- A corner upright of an electronics cabinet on a rail trolley. It joins the covers, carries the door's hinges and holds one edge of the 19-inch panels.
- Datum: the cabinet's outer front corner, at mid-height.
- Top and bottom covers: 371 mm apart inside, each fixed by one M5 screw 9 mm in from both outer faces.
- Panels: M5 screws 27.5 mm in from the side, at heights of −117.5, −60.3, +15.9 and +117.5 mm.
- Door seal: presses on the front face, 7 to 17 mm in from the side.
- Hinges: M3 screws through the side face, 17.5 mm behind the front, at ±92 mm.
- The covers' folded edges begin 52 mm back along the side and 37 mm in along the front. The gaps are filled with sealant.
- Rain, and vibration from rail joints. 10 a year.

The section is the same over the whole height, so the post is sawn from an aluminium enclosure profile, tapped and powder coated. It is 371 mm long.

The section is an L with legs of 50 and 35 mm, which leaves 2 mm to each folded cover edge for sealant. The front leg gives the door seal and the panel edge a flat face side by side.

Wall thickness follows from the threads. The front wall is 6 mm, so an M5 panel screw has 1.2 diameters of thread without an insert. The side wall is 5 mm, enough for the hinges' M3. In the corner a 14 mm boss has a 4.2 mm port, already the tapping size for M5. It takes the cover screws at both ends, 14 mm deep.

The panel holes are repeated as a mirror image about mid-height. That adds two holes, and the same drilling then serves the other front corner, where the profile stands upside down.

CAD program (build123d, mm):

```python
"""Hinge post."""

from collections import namedtuple
from functools import cache
from build123d import *

ENDS = (-1, 1)  # lower, upper
X, Y, Z = Vector(1, 0, 0), Vector(0, 1, 0), Vector(0, 0, 1)
BASE = (Align.CENTER, Align.CENTER, Align.MIN)
LEAD_IN = 0.5
PITCH = {3: 0.5, 4: 0.7, 5: 0.8, 6: 1, 8: 1.25, 10: 1.5, 12: 1.75}
TAP_DRILL = {3: 2.5, 4: 3.3, 5: 4.2, 6: 5, 8: 6.8, 10: 8.5}
Hole = namedtuple("Hole", "kind d at way depth sunk head", defaults=(0, 0))


def tapped(m, at, way, depth, kind="tap"):
    return Hole(kind, m, Vector(at), way, depth)


def tap_drill_depth(hole):
    return hole.depth + 3 * PITCH[hole.d]


def aim(at, way):
    """The place whose z axis starts at a point and looks one way."""
    way = Vector(way).normalized()
    return Plane(origin=at, x_dir=Y if abs(way.X) > 0.99 else X - way * way.X, z_dir=way).location


def cut_holes(holes):
    for hole in holes:
        with Locations(aim(hole.at, hole.way)):
            Cylinder(hole.d / 2, hole.depth, align=BASE, mode=Mode.SUBTRACT)
            if hole.kind == "tap":
                Cylinder(TAP_DRILL[hole.d] / 2, tap_drill_depth(hole), align=BASE, mode=Mode.SUBTRACT)
            if hole.kind in ("ream", "dowel"):
                Cone(hole.d / 2 + LEAD_IN, hole.d / 2, LEAD_IN, align=BASE, mode=Mode.SUBTRACT)
            if hole.sunk:
                Cylinder(hole.head / 2, hole.sunk, align=BASE, mode=Mode.SUBTRACT)
            elif hole.head:
                Cone(hole.head / 2, hole.d / 2, (hole.head - hole.d) / 2, align=BASE, mode=Mode.SUBTRACT)


def outline(points, plane=Plane.XY):
    """A closed sketch through points; a third number rounds that corner or, if negative, chamfers it."""
    area = sum(a[0] * b[1] - b[0] * a[1] for a, b in zip(points, points[1:] + points[:1]))
    with BuildSketch(plane) as sketch:
        Polygon(*[p[:2] for p in points[::1 if area > 0 else -1]], align=None)
        for x, y, size in (p for p in points if len(p) == 3):
            corner = sketch.vertices().sort_by_distance((x, y, 0))[0]
            fillet(corner, size) if size > 0 else chamfer(corner, -size)
    return sketch.sketch


CASE_W = 520
CASE_H = 374
CASE_T = 1.5
POST_LONG, POST_SHORT, POST_WALLS, POST_BOSS, POST_PORT = 50, 35, (5, 6), 14, 9
POST_LENGTH = CASE_H - 2 * CASE_T
DOOR_GAP = 1
HINGE_DZ = 92
HINGE_SCREW = (-11, 18)
UNIT = 44.45
RACK_HOLES_Y = 232.5
RACK_CENTRE, BLANK_CENTRE = -2 * UNIT, 1.5 * UNIT  # from the middle of the case: 3 units of boards under 4 blank ones
RACK_SCREWS_Z, BLANK_SCREWS_Z = [RACK_CENTRE + e * 28.575 for e in ENDS], [BLANK_CENTRE + e * 50.8 for e in ENDS]
POST_THREADS = [tapped(5, (POST_PORT, POST_PORT, e * POST_LENGTH / 2), -e * Z, 14, "tap core") for e in ENDS]
DOOR_POST_HOLES = [tapped(5, (0, CASE_W / 2 - RACK_HOLES_Y, e * z), X, POST_WALLS[1], "tap through") for z in (*RACK_SCREWS_Z, BLANK_SCREWS_Z[0]) for e in ENDS]
HINGE_POST_HOLES = DOOR_POST_HOLES + [tapped(3, (HINGE_SCREW[1] - DOOR_GAP / 2, 0, e * HINGE_DZ), Y, POST_WALLS[0], "tap through") for e in ENDS]


@cache
def post_section():
    with BuildSketch() as section:
        add(outline([(0, 0, 2), (POST_LONG, 0, 0.5), (POST_LONG, POST_WALLS[0], 0.5), (POST_BOSS, POST_WALLS[0], 0.5), (POST_BOSS, POST_BOSS, 4),
                     (POST_WALLS[1], POST_BOSS, 0.5), (POST_WALLS[1], POST_SHORT, 0.5), (0, POST_SHORT, 0.5)]))
        with Locations((POST_PORT, POST_PORT)):
            Circle(TAP_DRILL[5] / 2, mode=Mode.SUBTRACT)
    return section.sketch


holes = HINGE_POST_HOLES

with BuildPart() as upright:
    extrude(post_section(), amount=POST_LENGTH / 2, both=True)
    cut_holes(POST_THREADS + holes)

result = upright.part
```
